Close the top of a vehicle's traction battery against rain and dust, to IP54. One each, 200 a year.

Datum: the middle of the case, seen from above, x right and y ahead. The case is 400 mm in x and 380 mm in y, with an open, level rim. A 3 mm foam seal lies on the rim and should be squeezed to 2 mm. On the front and rear walls, tapped M4 pads stand 6 mm proud at x = ±120, 12 mm below the rim.

Two terminals at (−178, −52) and (−178, −97) and a gauge at (−86, −24) pass through the lid on 14 mm threads. The frame leaves 213 mm to the right and 205 mm ahead of the datum, screw heads included.

Two handles on the lid lift the whole pack, about 35 kg. Each is held by four M4 studs, which are welded to the top of the finished lid at x = ±124 and ±152, y = −9 and 51, and need no holes.

Rain, handling and bare edges speak for stainless 304, which needs no paint. I fold the lid from 1.5 mm sheet as a shallow pan, so the skirt stiffens the top and sheds water past the seal.

Inside, the pan clears the pads by 0.2 mm front and rear, and keeps the same distance from the case at the sides. That makes it 415.4 × 395.4 mm outside. It leaves 5 mm to the frame on the right and 7 mm ahead, enough for the M4 screw heads.

The skirt is 22 mm deep. Its four 4.3 mm holes lie 15.5 mm below the top: 12 mm for the pads, 2 mm of squeezed foam and the sheet itself. The screws therefore hold the seal at its set height.

The corners of the skirt are relieved so that all four sides fold cleanly. They may stay open, because the seal lies inside them on the rim.

Lifting the pack puts about 86 N on each screw, or 14 MPa on the sheet at its hole. Three 14.5 mm holes take the terminals and the gauge. Holes of 14 mm would leave the 14 mm threads no play, and one cut slightly small would stop them.

CAD program (OpenSCAD, mm):

```openscad
/*
Battery lid. Lies on its back, turned over about x.
*/

$fn = 96;

BATTERY_W = 400;
BATTERY_L = 380;
BATTERY_H = 150;
CASE_T = 1.5;
LID_SKIRT = 22;
LID_PAD = 6;
LID_GAP = 0.2;
FOAM_SHUT = 2;
LID_TOP = BATTERY_H + FOAM_SHUT + CASE_T;
BUSHING_D = 14;
LID_SCREW_X = [-120, 120];
LID_SCREW_Z = BATTERY_H - 12;
TERMINALS = [[-178, -52], [-178, -97]];
GAUGE_AT = [-86, -24];
eps = 0.01;

module holes(d, spots, z0, z1) {
    for (p = spots)
        translate([p.x, p.y, z0 - eps])
            cylinder(d = d, h = z1 - z0 + 2 * eps);
}

module rounded_rectangle(w, h, r) {
    offset(r = r)
        square([w - 2 * r, h - 2 * r], center = true);
}

// A folded U standing on z = 0, w across its outside, with an inside radius of one thickness.
module channel(w, length, h, t) {
    rotate([90, 0, 0])
        linear_extrude(height = length, center = true)
            difference() {
                translate([0, h]) rounded_rectangle(w, 2 * h, 2 * t);
                translate([0, h]) rounded_rectangle(w - 2 * t, 2 * (h - t), t);
                translate([-w / 2 - eps, h]) square([w + 2 * eps, h + eps]);
            }
}

// A sheet with four folded sides and relieved corners.
module pan(w, length, h, t) {
    channel(w, length - 5 * t, h, t);
    rotate([0, 0, 90]) channel(length, w - 5 * t, h, t);
}

grow = 2 * (LID_PAD + LID_GAP + CASE_T);

difference() {
    pan(BATTERY_W + grow, BATTERY_L + grow, LID_SKIRT, CASE_T);
    for (x = LID_SCREW_X)
        translate([x, 0, LID_TOP - LID_SCREW_Z])
            rotate([90, 0, 0])
                cylinder(d = 4.3, h = 2 * BATTERY_L, center = true);
    holes(BUSHING_D + 0.5, [for (p = concat(TERMINALS, [GAUGE_AT])) [p.x, -p.y]], 0, CASE_T);  // play for the threads
}
```
